A ceiling fan's rotor turns round this fixed part, which also carries the stator and the light; heights are from the stator's underside. The stator has an 18 mm bore and is 22 mm high, a 6202 bearing (15 mm bore) lies from 25 to 36 mm and must slide on by hand, a 6201 (12 mm bore) lies from -23 to -13 mm and must be tight, and above them a coupling has a 15.2 mm bore up to 57 mm, then an M12 × 1.25 thread to 72 mm, with an M4 set screw at 52 mm against unscrewing; a 4 mm light plate is held between M10 × 1 nuts, with its underside at -55 mm. Five 1.5 mm leads enter at the top, three leaving between stator and lower bearing and two at the bottom; the part bears a pull of 320 N and 1.9 N m either way, and 30,000 are needed a year.

Every neighbour sits on the same axis, so this is a turned part, in free-cutting steel 11SMnPb30. Both bearing journals are ground in one holding to run true.

A 20 mm collar carries the stator, which is pressed onto an 18.1 mm knurl. The knurl's upper end is the shoulder on which the 6202 rests. The journals are 14.99 mm for the sliding bearing and 12.01 mm for the tight one, which stops against a 17 mm step.

The set screw stands in a groove 4.2 mm wide, so the thread cannot back out when the motor reverses. A relief ends the M12 thread cleanly at the shoulder.

A 7 mm bore takes all five leads. Three of them leave through a 6.5 mm side hole in the collar, where the section is thickest. The smallest section is the core of the M10 thread, about 8.8 mm outside and 7 mm inside. Even if all 320 N hung there, it would be 320 N / 22 mm² = 15 MPa.

The model, in FreeCAD:

```python
"""Shaft. In the model z = 0 is its lower end, 63 mm below the stator's underside; the constants' heights put that underside at 133."""

import FreeCAD as App
import Part
from FreeCAD import Vector

BLADE_Z = 86
ROOT_T = 19
SET_D = 4
COUPLING_Z = 175
PILOT_L = 15
SOCKET_Z = 30
LOCK_Z = 185
STATOR_BORE = 18
STATOR_Z = 133
ROTOR_Z = BLADE_Z + ROOT_T
ROTOR_TOP = 172
CAST_WALL = 3
UPPER_BEARING, LOWER_BEARING, WAVE_GAP = (15, 35, 11), (12, 32, 10), 2  # 6202 and 6201, each tight on one ring only
UPPER_Z, LOWER_Z = ROTOR_TOP - CAST_WALL - UPPER_BEARING[2], ROTOR_Z + CAST_WALL + WAVE_GAP
SHAFT_Z, SHAFT_TOP, SHAFT_D, SPIGOT_D, SHAFT_BORE, PORT_D, COIL_PORT = 70, COUPLING_Z + SOCKET_Z, 20, 14.8, 7, 6.5, 127.5
GROOVE_D, GROOVE_W = 11.8, SET_D + 0.2
SHAFT = [  # diameter and top of each step
    (10, 90),  # M10 x 1 lamp thread
    (11.8, LOWER_Z - 1), (12.01, LOWER_Z + LOWER_BEARING[2]), (17, 122), (SHAFT_D, STATOR_Z),
    (STATOR_BORE + 0.1, UPPER_Z),  # knurled
    (14.99, ROTOR_TOP - 2),  # the 6202 slides on by hand
    (SPIGOT_D, LOCK_Z - GROOVE_W / 2), (GROOVE_D, LOCK_Z + GROOVE_W / 2),  # the set screw stands in this groove, so the thread can't back out
    (SPIGOT_D, COUPLING_Z + PILOT_L), (10.2, COUPLING_Z + PILOT_L + 2.5),
    (12, SHAFT_TOP),  # M12 x 1.25
]

tops = [top - SHAFT_Z for _, top in SHAFT]
steps = [
    Part.makeCylinder(d / 2, top - bottom, Vector(0, 0, bottom))
    for (d, _), bottom, top in zip(SHAFT, [0] + tops, tops)
]
shaft = steps[0].multiFuse(steps[1:]).removeSplitter().Solids[0]
ends = [
    e for e in shaft.Edges
    if min(abs(e.CenterOfMass.z), abs(e.CenterOfMass.z - tops[-1])) < 0.01
]
shaft = shaft.makeChamfer(0.8, ends)
bore = Part.makeCylinder(SHAFT_BORE / 2, tops[-1] + 2, Vector(0, 0, -1))
port = Part.makeCylinder(PORT_D / 2, SHAFT_D, Vector(0, 0, COIL_PORT - SHAFT_Z), Vector(0, 1, 0))

result = shaft.cut(bore).cut(port)
Part.show(result)
```
